A robot arm stands on four feet on a concrete floor. This part joins one foot to the floor.

Datum: the foot's locating pin, 428 mm from the arm's vertical axis.
- Two M24 bolts come down through the foot, 68 mm either side of the pin and square to the line to the axis. They end 36 mm below the foot's face.
- The pin is 16 mm across and reaches 38 mm below that face. Only two feet use one, but all four parts must be interchangeable.
- The foot covers everything up to 69 mm outward of the pin. The floor fixing must be reachable with the arm in place, and nothing may stand above the foot's face.
- In a crash each part takes 8.75 kN m about the arm's axis. Tilting lifts a foot with up to 18 kN.
- Height at most 50 mm. 4,000 a year.

The bolts and the pin need depth, so the pad is 40 mm thick: the M24 threads engage over 36 mm, one and a half diameters. It is flame-cut from S235 plate, 260 × 330 mm with 55 mm corners, then drilled, tapped and reamed. Every pad has the pin hole, so any pad fits any foot.

Three holes for M20 resin anchors lie 105 mm outward of the pin, beyond the foot's edge. The concrete is drilled through them with the pad in place, so they are 26 mm wide: the hammer bit for an M20 resin anchor is 22 to 25 mm by name, depending on the make, and cuts up to about 0.5 mm wider. The usual 22 mm clearance hole would be up to 3.5 mm too narrow for it. The 3 mm gap round each rod is filled with resin on site, so that all three anchors take the side load, and a 37 mm washer under each nut covers the hole. Wells 48 mm wide and 24 mm deep sink the nuts and leave 16 mm of plate under them.

The crash asks 8.75 kN m / 0.54 m / 3 = 5.4 kN of each anchor, sideways. A lift of 18 kN on the 105 mm lever bends the plate at the wells: 1.9 kN m over 49,600 mm³ is 38 MPa, which is low for S235. The pad's outer edge, 92 mm beyond the anchors, then presses on the floor, so they pull 18 × 197 / 92 / 3 = 13 kN each.

CAD program (CadQuery, mm):

```python
"""Floor pad. Its top, on which the foot stands, is at z = 0; the locating pin is at x = -67, y = 0, and +x points away from the arm's axis."""

import cadquery as cq

PAD_HEIGHT = 40
EDGE = 0.3  # chamfer of a cut edge that a hand meets

PAD_BOLTS, PAD_PIN, PAD_ANCHORS = [(-67, -68), (-67, 68)], (-67, 0), [(38, v) for v in (-120, 0, 120)]
FOOT_PIN, ANCHOR_WELL = (16, 80), (48, 24)

pad = (
    cq.Workplane("XY")
    .box(260, 330, PAD_HEIGHT, centered=(True, True, False))
    .translate((0, 0, -PAD_HEIGHT))
    .edges("|Z")
    .fillet(55)
    .faces("|Z")
    .edges()
    .chamfer(EDGE)
)

pad = pad.faces(">Z").workplane(origin=(0, 0, 0)).pushPoints(PAD_BOLTS).hole(24)
pad = pad.faces(">Z").workplane(origin=(0, 0, 0)).pushPoints([PAD_PIN]).hole(FOOT_PIN[0])

# For resin anchors M20, which are set through the holes on site, with their nuts sunk under flush caps
pad = (
    pad.faces(">Z")
    .workplane(origin=(0, 0, 0))
    .pushPoints(PAD_ANCHORS)
    .cboreHole(26, ANCHOR_WELL[0], ANCHOR_WELL[1])  # the concrete is drilled through them, with a bit that cuts up to 25.5
)

result = pad
```
